The arm that carries a welding torch ends in this part, which joins it to the flat side wall of a tilting head so that the arm can be taken off. Heights are from the wall's lower edge: the arm is a 3 mm steel channel, 50 mm wide, with its top at 50 mm and its legs ending at 22 mm, closed between the legs by a 3 mm strip at 26 to 29 mm; the wall has M8 threads at 12 and 63 mm, 16 mm to each side of the arm's centre line, is flat up to 81 mm, and ends 30 mm to one side of that line and 34 mm to the other. Allow 20 N m from the torch stand when the table is vertical (40 N acting 0.5 m out), in dust and spatter, for 1,000 machines a year.

The screws must be reachable with the arm in place, so the plate runs past the channel above and below. At 73 mm high it covers both rows of threads. An M8 washer is 16 mm across, which leaves 5 mm to the channel's top and 2 mm to the ends of its legs.

The width of 58 mm gives a 4 mm ledge on each side of the channel for the weld, and stays inside the wall's 30 mm limit.

The plate is laser-cut from 6 mm S235, which welds readily to the arm. The 20 N m over rows 51 mm apart pulls 392 N on one row. At most 13 mm from the channel, that bends the plate with up to 5.1 N m, about 15 MPa on a section of 58 x 6 mm. The four holes are 9 mm, and the corners have a 4 mm radius.

The part in OpenSCAD (millimetres):

```openscad
// Arm plate. y = 0 is the top of the arm's channel, 50 mm above the wall's lower edge; z = 0 lies against the wall.

$fn = 96;

CLEAR_8 = 9;
CRADLE_LOW = -50;
ARM_W = 50;
ARM_PLATE_T = 6;
ARM_SCREWS = [for (x = [-16, 16], z = [13, -38]) [x, z]];
eps = 0.01;

// A rectangle from corner to corner, its corners rounded by r.
module rect(x0, y0, x1, y1, r) {
    translate([x0 + r, y0 + r])
        offset(r = r)
            square([x1 - x0 - 2 * r, y1 - y0 - 2 * r]);
}

module hole(d, z0, z1, at = [[0, 0]]) {
    for (p = at)
        translate([p[0], p[1], z0 - eps])
            cylinder(d = d, h = z1 - z0 + 2 * eps);
}

difference() {
    linear_extrude(ARM_PLATE_T)
        rect(-ARM_W / 2 - 4, CRADLE_LOW + 1, ARM_W / 2 + 4, 24, 4);
    hole(CLEAR_8, 0, ARM_PLATE_T, ARM_SCREWS);
}
```
